- Half of a fixed blade row on the compression side of a turbomolecular pump. It turns gas thrown down by one rotor row towards the next.
- Three such rows a pump, two halves each: 9,000 a year.
- The rotor is one piece, so the halves slide in from opposite sides.
- Heights are from the row's underside. Rotor blades end 1.5 mm below it and start again 8.5 mm above it. They reach a diameter of 304 mm, and their tops lean anticlockwise, seen from above, at 19 to 34° to the horizontal.
- Between those rotor rows the hub is 200 mm across.
- Outside, spacer rings grip the row between diameters 307 and 318 mm. Nothing holds it at the hub.
- The rotor turns at 25,000 rpm and must never touch.
- Chlorine and fluorinated gases, warm.

At 9,000 a year, with blades only a few millimetres high, a progressive die suits this part better than a cutter. 5052-H32 sheet takes the bend without cracking, and nickel plating follows.

Each of the 28 blades is cut free on three sides and bent up 27° about a 1 mm radius, leaning against the rotor's blades. The 0.61 mm sheet is also the blade thickness. Spokes about 2.5 mm wide stay flat between the openings and join the two rims.

The blades widen from 8 mm near the hub to 13 mm outside, as the pitch grows. The highest edge stands 0.7 + 13.1 x sin 27° = 6.7 mm up, which leaves 1.8 mm to the rotor above.

The openings end inside the 307 mm circle, so the spacer rings grip an unbroken rim. The bore is 203 mm, 1.5 mm clear of the hub. Each half stops 0.1 mm short of the centre line, so the two cannot jam against each other.

The model, in CadQuery:

```python
"""Lower stator. Half a stamped row: each blade is cut free on three sides and bent up along its spoke."""

from math import radians, tan
import cadquery as cq

WALL_R = 153.5
RIM_R = 159
STATORS = {"lower": (101.5, 7, 28, 27), "middle": (79.5, 11.5, 20, 34), "upper": (74.5, 13, 10, 35)}  # bore radius, height, blades a half, angle
STATOR_R = RIM_R - 0.2
SPLIT = 0.1
STAMPED = {"lower": (0.61, 1, 2, 0.8), "middle": (1.21, 1.5, 3, 1.5)}  # gauge, bend radius, spoke, slit


def flaps(kind):
    """Of a stamped row: the spokes' angles, the length of a bend, and a blade's root and tip as (radius, width)."""
    (bore, _, count, angle), (gauge, radius, spoke, slit) = STATORS[kind], STAMPED[kind]
    bend = radians(angle) * (radius + 0.43 * gauge)
    ends = [(x, x * tan(radians(180 / count)) - spoke - slit - bend - 0.6) for x in (bore + 5.5, WALL_R - 2)]
    return [(k + 0.92) * 180 / count for k in range(count)], bend, ends


def flap_window(kind):
    _, bend, ((root, narrow), (tip, wide)) = flaps(kind)
    slit = STAMPED[kind][3]
    return [(root - slit, 0), (root - slit, -bend - narrow - slit), (tip + slit, -bend - wide - slit - 0.1), (tip + slit, 0)]


kind = "lower"

(bore, _, _, angle), (gauge, radius, _, _) = STATORS[kind], STAMPED[kind]
spokes, _, ((root, narrow), (tip, wide)) = flaps(kind)
fold = radius + gauge
blade = (
    cq.Workplane("XY")
    .polyline([(root, 0), (root, -narrow), (tip, -wide), (tip, 0)])
    .close()
    .extrude(gauge)
    .rotate((0, 0, fold), (-1, 0, fold), angle)
)
flap = (
    cq.Workplane("XZ")
    .moveTo(root, 0)
    .rect(tip - root, gauge, centered=False)
    .revolve(angle, (0, fold), (-1, fold))
    .union(blade)
)
window = cq.Workplane("XY").polyline(flap_window(kind)).close().extrude(gauge)

half = cq.Workplane("XY", origin=(0, SPLIT, 0)).box(2 * RIM_R, RIM_R, gauge, centered=(True, False, False))
stator = cq.Workplane("XY").circle(STATOR_R).circle(bore).extrude(gauge).intersect(half)
for a in spokes:
    stator = stator.cut(window.rotate((0, 0, 0), (0, 0, 1), a))
    stator = stator.union(flap.rotate((0, 0, 0), (0, 0, 1), a))

result = stator
```
